A bobbin case is locked on its pin by a plate that slides across its closed end. Design that plate. Datum: pin axis and channel floor (z = 0); sizes in mm.

1. Channel: dovetail, 9.2 wide at the floor, 60° flanks. From x −2.2 toward −x, a slot in its +y side reaches y 7.2, between z −0.15 and 1.0. From x −4 toward −x, a notch 3 wide cuts the floor and the case's wall down to z −3.7.
2. Pin: 3.97, with a 2.8 neck from z −0.1 to 0.95. Lock behind its head; snap over its round tip.
3. A spring, 1.75 across at y 5.8, z 0.3, pushes toward −x with 6 to 10 N from x −5.
4. A lever heel, 2.8 × 0.6, stands through the plate with its back at x 6.51 and draws it 1.2 toward +x. Its ears, 4.7 across, lie beneath, and must pass through with the plate pushed 2.2.
5. At −x, enter a basket slot 2.8 wide, between radius 11.35 and 13.5, above z −4.2, by 1.4. When open, reach under the bobbin's flange: radius 10.6, top at z −1.25.
6. An M1.4 × 0.2 stop screw enters from below at x −6.6.
7. The lever can put 167 N·mm into the plate. Make 100,000 yearly.

One strip part can do all this: DC01, 0.8 mm thick, pierced, blanked and curled in a progressive die. Soft strip allows the nose's 0.4 mm inner bend radius. Carbonitriding afterwards gives the catch and guides a hard skin.

The aperture's round edge stands at x 1.65, inside the pin's 1.985 radius but outside its 1.4 neck. A ground lead-in underneath rides over the pin's tip. Bevelled edges, 8.85 mm apart, leave 0.06 mm a side in the dovetail.

The nose curls down and back, so it enters the slot when shut and passes under the flange when open. A side lug takes the spring. The heel's slot widens into a 5.1 mm keyhole for the ears.

Beside that keyhole the two bevelled webs have a section modulus of about 0.35 mm³: 167 / 0.35 = 480 MPa. The soft core alone would yield, so the part relies on its case, and this needs a test.

CAD program (FreeCAD, mm):

```python
"""Latch slide."""

import FreeCAD as App
import Part
from FreeCAD import Vector
from math import cos, radians, sin, tan

DOVETAIL_ANGLE = 60
THREAD = 1.4
STOP_X = -6.6
STOP_SINK_D = 1.55
SLIDE_T = 0.8
SLIDE_W, SLIDE_LAND = 8.85, 0.2  # bevelled edges in the dovetail
HEAD_R, TAIL_R, CORNER_R = 9.1, 8.7, 0.4
CATCH_X = 1.65  # the catch drops into the basket pin's groove, and clears its neck even when the spring presses the heel 0.125 further toward -x, against the case
CATCH_CONE, CATCH_LEAD = 60, 0.3  # lead-in underneath, which rides over the pin's round tip
APERTURE_W, APERTURE_END = 4.5, -3.7  # clears the basket pin when open
NOSE_W, NOSE_X = 2.5, -10.25
NOSE_BENDS = [(70, 1.8, 0.8), (100, 0.4, 1.0)]  # angle, inner radius, straight after it
LUG_X, LUG_Y = -5.0, 7.0  # bears on the latch spring
HEEL_SLOT_W, HEEL_SLOT_R = 3.4, 0.15  # its corners leave room for the heel's rounded roots
KEYHOLE_X, KEYHOLE_L, KEYHOLE_W, KEYHOLE_R = 2.9, 1.5, 5.1, 0.3  # passes the lever's ears
LEVER_T = 0.6
HEEL_X = 5.0
HEEL_R = 0.91
PIVOT_X = HEEL_X + HEEL_R + LEVER_T / 2
HEEL_BACK = PIVOT_X + LEVER_T / 2
FAR = 30


def bent_line(start, heading, thickness, straight, bends, side):
    """A strip's middle line: a straight, then each (angle, inner radius, straight); side 1 bends left, -1 right.

    Gives (x, y, heading) at the start, after each straight, and at the middle and end of each bend.
    """
    stations = [(*start, radians(heading))]

    def go(chord, turn):
        x, y, a = stations[-1]
        stations.append((x + chord * cos(a + turn / 2), y + chord * sin(a + turn / 2), a + turn))

    go(straight, 0)
    for angle, radius, length in bends:
        half = radians(angle) / 2
        chord = 2 * (radius + thickness / 2) * sin(half / 2)
        go(chord, side * half)
        go(chord, side * half)
        go(length, 0)
    return stations


def bent_section(start, heading, thickness, straight, bends, side):
    """The strip's closed outline, on the XZ plane."""
    stations = bent_line(start, heading, thickness, straight, bends, side)
    t = thickness / 2
    left = [Vector(x - t * sin(a), 0, y + t * cos(a)) for x, y, a in stations]
    right = [Vector(x + t * sin(a), 0, y - t * cos(a)) for x, y, a in stations]
    bend_starts = range(1, len(stations) - 1, 3)

    section = [Part.LineSegment(left[0], left[1])]
    for i in bend_starts:
        section.append(Part.Arc(left[i], left[i + 1], left[i + 2]))
        section.append(Part.LineSegment(left[i + 2], left[i + 3]))
    section.append(Part.LineSegment(left[-1], right[-1]))
    for i in reversed(bend_starts):
        section.append(Part.LineSegment(right[i + 3], right[i + 2]))
        section.append(Part.Arc(right[i + 2], right[i + 1], right[i]))
    section.append(Part.LineSegment(right[1], right[0]))
    section.append(Part.LineSegment(right[0], left[0]))
    return Part.Face(Part.Wire([s.toShape() for s in section]))


def upright_edges(shape):
    """The edges parallel to Z."""
    return [e for e in shape.Edges if abs(e.tangentAt(e.FirstParameter).z) > 0.999]


def rounded_slot(x_start, x_end, width, radius):
    """A rectangular cutter through the slide, centred on the X axis, with rounded corners."""
    box = Part.makeBox(x_end - x_start, width, SLIDE_T, Vector(x_start, -width / 2, 0))
    return box.makeFillet(radius, upright_edges(box))


def slide_plate(nose_end):
    """The flat slide, with its nose flat as far as nose_end."""
    edge = SLIDE_W / 2
    corners = [(-FAR, -edge), (FAR, -edge), (FAR, edge), (LUG_X, edge), (LUG_X, LUG_Y), (-FAR, LUG_Y), (-FAR, -edge)]
    bounds = Part.Face(Part.makePolygon([Vector(x, y, 0) for x, y in corners])).extrude(Vector(0, 0, SLIDE_T))
    nose = Part.makeBox(-nose_end, NOSE_W, SLIDE_T, Vector(nose_end, -NOSE_W / 2, 0))
    outline = [
        Part.Arc(Vector(0, HEAD_R, 0), Vector(-HEAD_R, 0, 0), Vector(0, -HEAD_R, 0)),
        Part.LineSegment(Vector(0, -HEAD_R, 0), Vector(0, -TAIL_R, 0)),
        Part.Arc(Vector(0, -TAIL_R, 0), Vector(TAIL_R, 0, 0), Vector(0, TAIL_R, 0)),
        Part.LineSegment(Vector(0, TAIL_R, 0), Vector(0, HEAD_R, 0)),
    ]
    plate = Part.Face(Part.Wire([s.toShape() for s in outline])).extrude(Vector(0, 0, SLIDE_T))
    plate = plate.common(bounds).fuse(nose).removeSplitter()
    plate = plate.makeFillet(CORNER_R, [e for e in upright_edges(plate) if e.CenterOfMass.x > -HEAD_R])

    aperture_x = CATCH_X - APERTURE_W / 2
    half = APERTURE_W / 2
    sides = Part.makePolygon([
        Vector(aperture_x, half, 0),
        Vector(APERTURE_END, half, 0),
        Vector(APERTURE_END, -half, 0),
        Vector(aperture_x, -half, 0),
    ])
    catch = Part.Arc(Vector(aperture_x, -half, 0), Vector(CATCH_X, 0, 0), Vector(aperture_x, half, 0))
    aperture = Part.Face(Part.Wire(sides.Edges + [catch.toShape()])).extrude(Vector(0, 0, SLIDE_T))
    middle = (aperture_x + APERTURE_END) / 2
    aperture = aperture.makeFillet(2 * CORNER_R, [e for e in upright_edges(aperture) if e.CenterOfMass.x < middle])
    heel_slot = rounded_slot(KEYHOLE_X, HEEL_BACK, HEEL_SLOT_W, HEEL_SLOT_R)
    keyhole = rounded_slot(KEYHOLE_X, KEYHOLE_X + KEYHOLE_L, KEYHOLE_W, KEYHOLE_R)
    return plate.cut(aperture).cut(heel_slot).cut(keyhole)


def countersink(x, diameter, angle):
    """A cone pointing up from the underside, with its seam toward -x."""
    radius = diameter / 2
    centre = Vector(x, 0, 0)
    cone = Part.makeCone(radius, 0, radius / tan(radians(angle / 2)), centre)
    return cone.rotated(centre, Vector(0, 0, 1), 180)


nose = bent_section(
    (-HEAD_R, SLIDE_T / 2), 180, SLIDE_T, -HEAD_R - NOSE_X, NOSE_BENDS, 1
).translated(Vector(0, -NOSE_W / 2, 0)).extrude(Vector(0, NOSE_W, 0))
slide = slide_plate(NOSE_X).fuse(nose).removeSplitter()

for side, start in ((-1, -HEAD_R), (1, LUG_X + CORNER_R)):  # guide bevels
    edge = side * SLIDE_W / 2
    bevel = Part.Face(Part.makePolygon([
        Vector(start, edge, SLIDE_LAND),
        Vector(start, edge, SLIDE_LAND + 1),
        Vector(start, edge - side / tan(radians(DOVETAIL_ANGLE)), SLIDE_LAND + 1),
        Vector(start, edge, SLIDE_LAND),
    ])).extrude(Vector(FAR, 0, 0))
    slide = slide.cut(bevel)

slide = slide.cut(countersink(CATCH_X - APERTURE_W / 2, APERTURE_W + 2 * CATCH_LEAD, CATCH_CONE))
slide = slide.cut(Part.makeCylinder(THREAD / 2, SLIDE_T, Vector(STOP_X, 0, 0)))
slide = slide.cut(countersink(STOP_X, STOP_SINK_D, 90))

result = slide.removeSplitter()
Part.show(result)
```
